A wire of 1 to 2.5 mm² is clamped against a fixed tongue by a moving cage, drawn forward by a screw. The datum is the screw's axis and the tongue's front face.

- Tongue: 3 mm wide, 1.5 mm thick, ending 2.5 mm outward of the axis.
- Screw: M2.5 x 0.45, tip on the tongue, threaded for 5.5 mm; head underside at 6 mm.
- Open, the clamp needs 2.8 mm behind the tongue; shut, none.
- Guide pocket: 6.7 mm across, 5.3 mm along the wire. Behind the tongue, a slot 2.8 mm wide runs on to 4.5 mm outward. Depth ends 11 mm back.
- The wire arrives through a funnel 3.6 mm wide, spanning 1.4 to 4.4 mm back. With the clamp shut, no wire may slip in behind it.
- Clamping force about 1,070 N at 0.4 N m.
- Yearly need: 600,000.

A closed box carries the clamping force in itself, so the cage is a DC01 steel strip, 1.25 mm thick, stamped and folded round. Its inside bend radius is 0.65 mm, over half the thickness. Outside it is 6.4 x 5 mm, which leaves 0.15 mm to the pocket on each side.

The strip's ends overlap in front of the tongue. Tapped together, the two flaps give 2.5 mm of thread, one screw diameter, where a single flap would give half. The inside height of 4.3 mm holds the tongue and 2.8 mm of opening.

An apron 2.4 mm wide folds back from the floor. With the cage shut it reaches 4.8 mm back, past the funnel's end at 4.4 mm.

The floor, clamped at its corners, bends most: 1,070 x 3.9 / 8 = 520 N mm. Case-hardened skins 0.1 mm deep, at 1,000 MPa, carry 0.1 x 5 x 1.15 x 1,000 = 575 N mm. This needs a torque test. Zinc protects the steel.

The part in build123d (millimetres):

```python
"""Cage. A strip folded into a box, tapped through both flaps; the inner flap lies on z = 0. An apron on the floor shuts the funnel behind it."""

from build123d import *

THREAD = 2.5
CAGE_W = 6.4
CAGE_L = 5
CAGE_T = 1.25
CAGE_R = 0.65
CAGE_LAP = 1.75
CAGE_GAP = 0.2
OPENING, APRON_W, APRON_L = 2.8, 2.4, 3.3
TONGUE_T = 1.5


def cage_path():
    """The middle of the folded strip (x, z), from the inner flap round the floor to the outer flap."""
    side, inner = (CAGE_W - CAGE_T) / 2, CAGE_T / 2
    floor, outer = -TONGUE_T - OPENING - CAGE_T / 2, inner + CAGE_T + CAGE_GAP
    return [(CAGE_LAP, inner), (-side, inner), (-side, floor), (side, floor), (side, outer), (-side, outer)]


floor, out = cage_path()[2][1], CAGE_L / 2 + CAGE_R + CAGE_T / 2
with BuildPart() as cage:
    with BuildSketch(Plane.XZ):
        with BuildLine():
            FilletPolyline(*cage_path(), radius=CAGE_R + CAGE_T / 2)
        trace(line_width=CAGE_T)
    extrude(amount=CAGE_L / 2, both=True)
    with BuildSketch(Plane.YZ):
        with BuildLine():
            FilletPolyline((0, floor), (out, floor), (out, floor + CAGE_T / 2 - APRON_L), radius=CAGE_R + CAGE_T / 2)
        trace(line_width=CAGE_T)
    extrude(amount=APRON_W / 2, both=True)
    Cylinder(THREAD / 2, 3 * CAGE_T, align=(Align.CENTER, Align.CENTER, Align.MIN), mode=Mode.SUBTRACT)

result = cage.part
```
